This is the hollow base column of an indoor robot arm, 80 a year, standing on a flat plate with its first joint face 110.5 mm above it; x points to the supply socket. At the top a drive with a 110 mm seat slides 9.7 mm in and hangs 95 mm down within a radius of 54 mm, held by 23 radial M4 button-head screws (head 7.6 × 2.2 mm) at 15° steps, 5 mm below the joint face, with a 3 mm dowel at 0°, all hidden by a band that closes at 120 mm diameter, with an M2 screw of its own at 67.5° in the same row; below, M5 screws enter the plate at radius 69.5 mm, at 60, 120, 180, 240 and 300°, beside 4 mm dowels at radius 68 mm, at 90 and 270°. The socket's face stands at x = 92 mm, centred 33 mm up, with a 46 × 32 mm insert and M3 screws at ±40 and ±17 mm, and the joint passes on 176 N m of bending with 176 N m of torque.

A round column with a box on one side, hollow throughout, is a casting. At 80 a year that means sand, in A356, round one core that stands in the open underside.

The column flares from 120 mm at the top to a 150 mm flange, 10 mm thick, which takes the M5 screws. Their heads are sunk to 5 mm above the plate by counterbores that also clear the column's root. The wall is 4 mm, for casting rather than for strength: even a rim only 1.8 mm thick all round, as under the screw heads, would see 176,000 / (π × 56² × 1.8) = 10 MPa from the bending and half as much in shear from the torque, so √(10² + 3 × 5²) = 13 MPa together.

At the top, milling gives a 110 mm seat with a shoulder 9.7 mm down, and flats that sink the screw heads to the 118 mm rim, under the band. An open notch lets the drive's dowel slide in.

The box is 96 mm wide. Its front wall is 8 mm thick, so the socket's M3 threads need no bosses, and has a 52 × 38 mm window.

CAD program (build123d, mm):

```python
"""Foot."""

import math
from collections import namedtuple
from build123d import *

FOOT_H = 110.5
LEAD = 0.5
PITCH = {2: 0.4, 2.5: 0.45, 3: 0.5, 4: 0.7, 5: 0.8, 6: 1}
CLEAR = {2: 2.3, 2.5: 2.8, 3: 3.4, 4: 4.5, 5: 5.5, 6: 6.6, 8: 9}
BUTTON_HEAD = (7.6, 2.2, 2.5)  # ISO 7380 M4: diameter, height, key
DRILL_POINT = 140
Holes = namedtuple("Holes", "d spots z way depth kind blind head", defaults=("drill", False, ()))


def polar(r, angle):
    return r * math.cos(math.radians(angle)), r * math.sin(math.radians(angle))


def circle(r, count, start=0):
    return [polar(r, start + 360 * k / count) for k in range(count)]


def corners(x, y):
    return [(x, y), (-x, y), (-x, -y), (x, -y)]


ARM_R = 60
RIM_R, RIM_GAP, RIM_L = 59, 0.3, 9
SEAT_R, SEAT_L, LAND_R, LAND_L = 55, 9.7, 54.3, 13
RIM_ROW = 5
RIM_PLACES = 24
NOTCH_W = 3.1
NOTCH_L = 7
RIM_FLAT, POCKET_W, POCKET_CORNER = RIM_R - BUTTON_HEAD[1], 10.6, 1.5
RIM_HOLES = Holes(CLEAR[4], circle(RIM_FLAT, RIM_PLACES)[1:], RIM_ROW, 0, RIM_FLAT - SEAT_R + 0.5)
BAND_SCREW_AT = 7.5
Rim = namedtuple("Rim", "holes band_turn")
FOOT_RIM = Rim(RIM_HOLES, -75)
BAND_TAP = Holes(2, [polar(RIM_R, BAND_SCREW_AT)], RIM_ROW, 0, RIM_R - SEAT_R + 0.5, "tap")
FLIP = Rot(180, 0, 0)
FOOT_R, FOOT_T, FOOT_WAIST, FOOT_ROOT, FOOT_WALL = 75, 10, (62, 55), (65.5, 13), 4
FOOT_SPOTS = circle(69.5, 6)[1:]
FOOT_HOLES = Holes(CLEAR[5], FOOT_SPOTS, 3 * FOOT_T, 1, 3 * FOOT_T, head=(9, 2.5 * FOOT_T))
FOOT_PIN_D, FOOT_PIN_L, FOOT_PIN_SPOTS = 4, 12, circle(68, 2, 90)
FOOT_PINS = Holes(FOOT_PIN_D + 0.05, FOOT_PIN_SPOTS, 0, -1, FOOT_PIN_L / 2 + 0.5, "ream", True)
BOX_W, BOX_X, BOX_TOP, BOX_EDGE, BOX_BLEND, BOX_FRONT, BOX_DRAFT = 96, 92, 61, 4, 2.5, 8, 1.5
BOX_FACE = Location(Plane((BOX_X, 0, 33), x_dir=(0, 1, 0), z_dir=(1, 0, 0)))
BOX_WINDOW = (52, 38, 6)  # width, height, corner
BOX_TAPS = Holes(3, corners(40, 17), 0, 1, BOX_FRONT, "tap")


def chamfered(outline):
    """The corners of an outline, each chamfer as two."""
    points = []
    for before, corner, after in zip(outline[-1:] + outline, outline, outline[1:] + outline):
        if len(corner) == 2:
            points.append(corner)
        else:
            for other in (before, after):
                share = corner[2] / math.dist(corner[:2], other[:2])
                points.append((corner[0] + (other[0] - corner[0]) * share, corner[1] + (other[1] - corner[1]) * share))
    return points


def section(outline):
    with BuildSketch(Plane.XZ) as half:
        with BuildLine():
            Polyline(*chamfered(outline), close=True)
        make_face()
    return half.sketch


def mouths(holes, on=Location()):
    return [on * Location(Plane((x, y, holes.z), z_dir=(0, 0, holes.way) if holes.way else (x, y, 0))) for x, y in holes.spots]


def pilot(holes):
    """Diameter and depth of the drill that goes before a tap or reamer."""
    if holes.kind == "tap":
        return holes.d - PITCH[holes.d], holes.depth + 2 * PITCH[holes.d]
    return round(holes.d - 0.21, 1), holes.depth + 0.6


def drill(*patterns, on=Location()):
    """Cuts sets of holes in the piece that is being built; a blind one ends in its drill's point."""
    for holes in patterns:
        with Locations(*mouths(holes, on)):
            if len(holes.head) == 2:
                CounterBoreHole(holes.d / 2, holes.head[0] / 2, holes.head[1], holes.depth)
            elif holes.head:
                CounterSinkHole(holes.d / 2, holes.head[0] / 2, holes.depth, 90)
            else:
                Hole(holes.d / 2, holes.depth)
            if holes.blind:
                d, depth = pilot(holes)
                add(drill_point(d, depth), mode=Mode.SUBTRACT)


def drill_point(d, depth):
    with BuildPart() as point:
        revolve(section([(0, 0), (d / 2, 0), (d / 2, -depth), (0, -depth - d / 2 / math.tan(math.radians(DRILL_POINT / 2)))]), Axis.Z)
    return point.part


def plug(r, low, high, on=Location()):
    return on * Solid.make_cylinder(r, high - low, Plane.XY.offset(low))


def rim_pockets(rim):
    with BuildSketch() as pockets:
        with Locations(*(Pos(x, y) * Rot(0, 0, math.degrees(math.atan2(y, x))) for x, y in rim.holes.spots)):
            RectangleRounded(POCKET_W / 2, POCKET_W, POCKET_CORNER, align=(Align.MIN, Align.CENTER))
    return pockets.sketch


def finish_rim(end, rim):
    """Seat, clocking notch, and the screws' pockets and holes at a joint face of the casting that is being built."""
    add(plug(SEAT_R, 0, SEAT_L, end), mode=Mode.SUBTRACT)
    add(plug(LAND_R, 0, LAND_L + 1, end), mode=Mode.SUBTRACT)
    add(end * Solid.make_cone(SEAT_R + LEAD + RIM_GAP, SEAT_R, LEAD + RIM_GAP), mode=Mode.SUBTRACT)
    with Locations(end * Pos(RIM_R, 0, 0)):
        Box(2 * RIM_L, NOTCH_W, 2 * NOTCH_L, mode=Mode.SUBTRACT)
    extrude(end * rim_pockets(rim), amount=RIM_L, mode=Mode.SUBTRACT)
    drill(rim.holes, on=end)
    drill(BAND_TAP, on=end * Rot(0, 0, rim.band_turn))


def foot_body(wall=0, top=FOOT_H - RIM_L, bottom=0):
    """The flared column with its flange; with a wall, the room inside it."""
    waist, root = (FOOT_WAIST[0] - wall, FOOT_WAIST[1]), (FOOT_ROOT[0] - wall, FOOT_ROOT[1])
    with BuildPart() as body:
        with BuildSketch(Plane.XZ):
            with BuildLine():
                ThreePointArc((ARM_R - wall, top), waist, root)
                if wall:
                    Polyline(root, (root[0], bottom), (0, bottom), (0, top), (ARM_R - wall, top))
                else:
                    edge = FOOT_R - FOOT_T / 2
                    RadiusArc(root, (root[0] + root[1] - FOOT_T, FOOT_T), FOOT_T - root[1] - 0.3)
                    Line((root[0] + root[1] - FOOT_T, FOOT_T), (edge, FOOT_T))
                    RadiusArc((edge, FOOT_T), (FOOT_R, FOOT_T / 2), FOOT_T / 2)
                    Polyline((FOOT_R, FOOT_T / 2), (FOOT_R - 1, 0), (0, 0), (0, top), (ARM_R, top))
            make_face()
        revolve(axis=Axis.Z)
    return body.part


def foot_box(front=BOX_X, wall=0):
    with BuildPart() as box:
        with BuildSketch(Plane.YZ.offset(BOX_W / 4)) as outline:
            with Locations((0, FOOT_T / 2 + wall)):
                Trapezoid(BOX_W - 2 * wall, BOX_TOP - FOOT_T / 2 - 2 * wall, 90 - BOX_DRAFT, align=(Align.CENTER, Align.MIN))
            fillet(outline.vertices().group_by(Axis.Y)[-1], BOX_EDGE)
        extrude(amount=front - BOX_W / 4)
    return box.part


def foot_outside(front=BOX_X):
    """Column and box, blended where they meet above the flange."""
    parts = [foot_body(), foot_box(front)]
    with BuildPart() as outside:
        for part in parts:
            add(part.split(Plane.XY.offset(FOOT_ROOT[1])))
        fillet(outside.edges(Select.NEW).filter_by(lambda edge: edge.bounding_box().max.Z > 2 * FOOT_T), BOX_BLEND)
        add(parts)
    return outside.part


FOOT_END = Pos(0, 0, FOOT_H) * FLIP

with BuildPart() as foot:
    add(foot_outside())
    add(plug(RIM_R, RIM_GAP, RIM_L, FOOT_END))
    add(foot_body(FOOT_WALL, FOOT_H - LAND_L), mode=Mode.SUBTRACT)
    add(foot_box(BOX_X - BOX_FRONT, FOOT_WALL), mode=Mode.SUBTRACT)
    finish_rim(FOOT_END, FOOT_RIM)
    with BuildSketch(BOX_FACE):
        RectangleRounded(*BOX_WINDOW)
    extrude(amount=-BOX_FRONT, mode=Mode.SUBTRACT)
    drill(BOX_TAPS, on=BOX_FACE)
    drill(FOOT_HOLES, FOOT_PINS)

result = foot.part
```
